One piece must carry the running gear on the right of a tracked robot. x runs forward from mid-frame, z up from the floor; "out" is the distance from the centreline.

- End rails: rear face at x -397, z 165; front face at x 360, z 250. Each takes M6 screws at 140 and 168 out and has a 6 mm dowel at 154.
- Reducer, face at 187 out: x 220, z 125, 60 mm spigot, four M8 on a 75 mm circle at 45 degrees; 45 N m.
- Two roller axles with 16 mm pilots: x -80 and 40, z 72. One may take 850 N upward at 250 out.
- Idler axle, 25 mm with flats 16 apart: slides from x -270 to -232 at z 125. An M8 screw at 174 out holds 680 N.
- Tie rail end, M8: x 115, z 96, at 187 out.
- Track from 200 out; radar sled up to 150 out.
- Ten a year, in mud.

The fixings lie in one upright plane, with tabs at right angles to it. That suits a single laser-cut and folded blank. I choose 5 mm S235, powder-coated.

The web's inner face lies at 187 out and its outer face at 192, which leaves 8 mm to the track. A roller load of 850 N acts about 60 mm outside the web and twists it with 51 N m. Flanges folded inward along the top and bottom, at z 200 and 43, stiffen it between the ends.

A lug folded from the same blank takes the idler's screw. Its bending is 680 x 15.5 = 10.5 N m on 44 x 5 mm, or 58 MPa, well under the yield of 235. It reaches in to 160 out, 10 mm clear of the sled.

The idler's slot is 16.3 mm high and 63 long, so its ends limit the travel. The spigot's hole is 60.3 mm. Each end tab has two 6.6 mm holes and one of 6.3 for the dowel, which sets the beam's place across the frame. The web also has two windows of 90 x 56 mm.

The model, in build123d:

```python
"""Right track beam. Steel channel between the end rails; it carries gearmotor, rollers and the inner end of the idler axle.
x and z are the robot's; y = 0 is the web's outer face, 192 out, and y points inward. The left beam is built first, then mirrored."""

import math
from build123d import *

CLEAR = {3: 3.4, 4: 4.5, 6: 6.6, 8: 9}  # clearance holes by thread
EDGE_BREAK = 0.3  # brushed onto the cut edges of profiles and of sheets that are too long or limp for the tumbler
PIN_D = 6
BAR = 30
FRAME_L = 780
LOWER_Z, UPPER_Z = 165, 335  # rail centres
POST_X = (FRAME_L - BAR) / 2
REAR_X = -412  # the rear rail clears the track with the idler drawn right back
MID_Z = (LOWER_Z + UPPER_Z) / 2
TIE_X, TIE_Z = 115, 96
TRACK_PITCH = 40
TRACK_LINKS = 40
TRACK_T = 12
TREAD_H = 15
TEETH = 16
WHEEL_R = 98
AXLE_Z = WHEEL_R + TRACK_T + TREAD_H
WHEELBASE = (TRACK_LINKS - TEETH) * TRACK_PITCH / 2
DRIVE_X = 220
IDLER_X = DRIVE_X - WHEELBASE
IDLER_COLLAR_D = 25
AXLE_FLATS = 16
AXLE_PLAY = 0.3
TENSION_RANGE, TENSION_Y = (-10, 28), (174, 322)
LUG_X, LUG_H, LUG_L, LUG_HOLE = -304, 44, 22, 10
ROLLERS_X = (-80, 40)
ROLLER_D = 90
ROLLER_Z = TRACK_T + TREAD_H + ROLLER_D / 2
STUB_PILOT = 16
BEAM_Y, BEAM_T = 192, 5  # outer face
BEAM_LOW, BEAM_HIGH, BEAM_FLANGE, BEAM_END_FLANGE = 43, 200, 16, 55
BEAM_SCREWS_Y = (140, 168)
BEAM_DOWEL_Y = 154
BEAM_WINDOWS_X, BEAM_WINDOW = (-140, -20), (90, 56)
PLATE_LOW = 95
REDUCER = 100
REDUCER_SPIGOT = 60
REDUCER_PCD = 75
OUTWARD = (Align.CENTER, Align.MIN)


def polar(r, angle):
    return (r * math.cos(math.radians(angle)), r * math.sin(math.radians(angle)))


def drilled(places, d, depth, mode=Mode.SUBTRACT):
    """Flat-bottomed holes, each from its place down along -z."""
    add([Solid.make_cylinder(d / 2, depth, Plane.XY.offset(-depth)).moved(at) for at in places], mode=mode)


def holes(d, *points):
    """Round holes in the sketch that is being drawn."""
    add([Face(Wire.make_circle(d / 2)).moved(Pos(*p)) for p in points], mode=Mode.SUBTRACT)


def bend(panel, a, b, angle, t, radius=None):
    """Adds a bend to the edge a-b of a sheet that lies left of it on panel, and gives the plane of the flange,
    whose y runs on away from the bend. A positive angle folds up."""
    radius = radius or t
    p, q, up = panel.from_local_coords(a), panel.from_local_coords(b), panel.z_dir
    along = (q - p).normalized()
    axis = Axis(p + up * (t + radius if angle > 0 else -radius), -along if angle > 0 else along)
    add(Solid.revolve(Face(Wire.make_polygon([p, q, q + up * t, p + up * t])), abs(angle), axis))
    middle = axis.position + ((p + q) / 2 - axis.position).rotate(Axis((0, 0, 0), axis.direction), abs(angle))
    return Plane(origin=middle, x_dir=-along, z_dir=up.rotate(Axis((0, 0, 0), axis.direction), abs(angle)))


def flange(plane, width, length, t, d=0, at=(), brushed=False):
    with BuildSketch(plane) as leg:
        Rectangle(width, length, align=OUTWARD)
        if at:
            holes(d, *at)
    plate = extrude(leg.sketch, t, mode=Mode.PRIVATE)
    if brushed:  # on its three free sides
        plate = plate.chamfer(EDGE_BREAK, None, [e for e in cut_edges(plate, t) if plane.to_local_coords(e.center()).Y > t])
    add(plate)


def cut_edges(sheet, t):
    """Where the two faces of a folded sheet meet its cut outline and its windows."""
    sides = {}
    for face in sheet.faces():
        for edge in face.edges().filter_by(lambda e: not e.is_closed):
            sides.setdefault(edge, []).append(face.normal_at(edge @ 0.5))
    return [edge for edge, normals in sides.items() if len(normals) == 2 and edge.length > t + 0.1 and abs(normals[0].dot(normals[1])) < 0.5]


def for_side(left, side):
    return left if side > 0 else mirror(left, Plane.XZ)


def axle_slot(d):
    """Cuts the slot in which an idler axle of that diameter slides, in the sketch that is being drawn."""
    back, ahead = TENSION_RANGE
    slot = RectangleRounded(ahead - back + d, AXLE_FLATS + AXLE_PLAY, 2, mode=Mode.PRIVATE)
    add(slot.moved(Pos(IDLER_X + (back + ahead) / 2, AXLE_Z)), mode=Mode.SUBTRACT)


REDUCER_HOLES = [polar(REDUCER_PCD / 2, a) for a in range(45, 360, 90)]
side = -1
brushed = True

t, turn = BEAM_T, 2 * BEAM_T
rear, front, lug = REAR_X + BAR / 2 + turn, POST_X - BAR / 2 - turn, LUG_X + turn
rear_edge = (rear, LOWER_Z + 20), (rear, LOWER_Z - 14)
lug_edge = (lug, AXLE_Z + LUG_H / 2), (lug, AXLE_Z - LUG_H / 2)
low_edge = (ROLLERS_X[0] - 60, BEAM_LOW + turn), (ROLLERS_X[1] + 60, BEAM_LOW + turn)
front_edge = (front, MID_Z - 18), (front, MID_Z + 18)
high_edge = (TIE_X - BAR, BEAM_HIGH - turn), (rear + BAR, BEAM_HIGH - turn)
under_reducer = AXLE_Z - REDUCER / 2 - 7
with BuildPart() as beam:
    with BuildSketch(Plane.XZ):
        Polygon(*rear_edge, (lug + turn, rear_edge[1][1]), (lug + turn, lug_edge[0][1]), *lug_edge, (lug + turn, PLATE_LOW), (IDLER_X + 60, PLATE_LOW),
                *low_edge, (TIE_X + 15, under_reducer), (DRIVE_X + 60, under_reducer), *front_edge, (front - 50, front_edge[1][1]),
                (TIE_X + 15, rear_edge[0][1]), (TIE_X - 20, rear_edge[0][1]), *high_edge, (rear + 20, rear_edge[0][1]), align=None)
        axle_slot(IDLER_COLLAR_D)
        holes(REDUCER_SPIGOT + 0.3, (DRIVE_X, AXLE_Z))
        holes(CLEAR[8], (TIE_X, TIE_Z), *[(DRIVE_X + x, AXLE_Z + z) for x, z in REDUCER_HOLES])
        holes(STUB_PILOT + 0.3, *[(x, ROLLER_Z) for x in ROLLERS_X])
        with Locations(*[(x, AXLE_Z + 10) for x in BEAM_WINDOWS_X]):
            SlotOverall(*BEAM_WINDOW, mode=Mode.SUBTRACT)
    extrude(amount=t)
    for edge, z in ((rear_edge, LOWER_Z), (front_edge, MID_Z)):
        end = bend(Plane.XZ, *edge, 90, t)
        row = (z - end.origin.Z) * end.x_dir.Z
        flange(end, math.dist(*edge), BEAM_END_FLANGE, t, CLEAR[6], [(row, BEAM_Y - turn - y) for y in BEAM_SCREWS_Y])
        drilled([end.location * Pos(row, BEAM_Y - turn - BEAM_DOWEL_Y, t)], PIN_D + 0.3, t)
    for edge in (low_edge, high_edge):
        flange(bend(Plane.XZ, *edge, 90, t), math.dist(*edge), BEAM_FLANGE, t)
    flange(bend(Plane.XZ, *lug_edge, 90, t), LUG_H, LUG_L, t, LUG_HOLE, [(0, BEAM_Y - turn - TENSION_Y[0])])
    if brushed:
        chamfer([e for e in cut_edges(beam.part, t) if e.length > 3 * t], EDGE_BREAK)

result = for_side(beam.part, side)
```
